This is the backbone of a compact directional drill: it carries the feed rack on a 200 x 15 mm deck welded along its top, and takes 43.6 kN along a rod line 230 mm above its own middle. Distances run from its front end. A fork 164 mm wide, shimmed 1 to 3 mm a side, is bolted on through four 25 mm cross sleeves at 45 and 190 mm, 25 mm above and below the middle. Hinge sleeves with 49.7 mm spigots enter both sides at 2,200 mm, and the deck ends 230 mm behind them. Two hoses and two cables enter on the left at 2,020 mm and leave on the right at 380 mm, through grommets for 50 mm holes. Drills for two 16 mm dowels break through the top at 665 and 2,185 mm. Sixty a year, outdoors.

A closed section resists both the bending and the twist of a rig that never stands quite level, and it doubles as a duct for hoses. I take stock S355 hollow section, 160 x 120 x 8 mm, sawn to 2,430 mm so that it ends with the deck. The 160 mm width leaves 2 mm a side in the fork, the middle of the shim range.

The rod's force gives 43.6 kN x 230 mm = 10 kN m. On a section modulus of 150,000 mm³ that is 67 MPa, plus 11 MPa direct, before counting the deck.

All holes are drilled before welding. The 50 mm hinge holes go through both walls at mid-height, where bending stress is lowest, and locate the spigots. The four sleeve holes are 25.25 mm. Each hose hole pierces one wall only. Two 20 mm holes in the top wall let the dowels' drill and reamer run out freely.

The model, in FreeCAD:

```python
"""Beam tube. z runs to the rear from its front end, x to the left and y down, so its top lies at y = -60.

The constants count lengths from a point 110 ahead of that end, and heights from the rod line.
Only RACK_DOWELS count from the rack's front end, at RACK_S, and NOSE_BOLT_H from the tube's middle.
"""

import FreeCAD as App
import Part
from FreeCAD import Vector

LEFT, BACK = Vector(1, 0, 0), Vector(0, 1, 0)
SIDES = (1, -1)
TILT_SPIGOT = (50, 6)
BEAM_W = 160
BEAM_H = 120
BEAM_S = (110, 2540)
WAY_T = 15
WAY_H = -155
TILT_S, TILT_H, HOSE_HOLES = 2310, WAY_H - WAY_T - BEAM_H / 2, [(BEAM_W / 2, 2130), (-BEAM_W / 2, 490)]
RACK_S = 640
RACK_DOWELS = (135, 1655)
DOWEL_RUNOUT_D = 20
NOSE_SLEEVE_D = 25
NOSE_BOLT_S = (155, 300)
NOSE_BOLT_H = 25
NOSE_BOLTS = [(s, TILT_H + NOSE_BOLT_H * k) for s in NOSE_BOLT_S for k in SIDES]


def rounded_bar(w, h, length, r):
    """A bar along z, centred on the z axis, with its long edges rounded."""
    bar = Part.makeBox(w, h, length, Vector(-w / 2, -h / 2, 0))
    return bar.makeFillet(r, [e for e in bar.Edges if abs(e.Length - length) < 1e-6])


def box_section(w, h, wall, length):
    """Cold-formed hollow section, EN 10219."""
    inside = rounded_bar(w - 2 * wall, h - 2 * wall, length, wall)
    return rounded_bar(w, h, length, 2 * wall).cut(inside)


def holes(d, way, *points, depth=BEAM_W):
    """Cylinders along way that reach depth to either side of their points."""
    return [Part.makeCylinder(d / 2, 2 * depth, p - way * depth, way) for p in points]


tube = box_section(BEAM_W, BEAM_H, 8, BEAM_S[1] - BEAM_S[0])
cuts = holes(TILT_SPIGOT[0], LEFT, Vector(0, 0, TILT_S - BEAM_S[0]))
cuts += holes(NOSE_SLEEVE_D + 0.25, LEFT, *[Vector(0, TILT_H - h, s - BEAM_S[0]) for s, h in NOSE_BOLTS])
cuts += holes(50, LEFT, *[Vector(x, 0, s - BEAM_S[0]) for x, s in HOSE_HOLES], depth=10)  # hoses and cables run inside the tube
cuts += holes(DOWEL_RUNOUT_D, BACK, *[Vector(0, -BEAM_H / 2, RACK_S + s - BEAM_S[0]) for s in RACK_DOWELS], depth=10)  # the dowels' drill and reamer run out here

result = tube.cut(cuts)
Part.show(result)
```
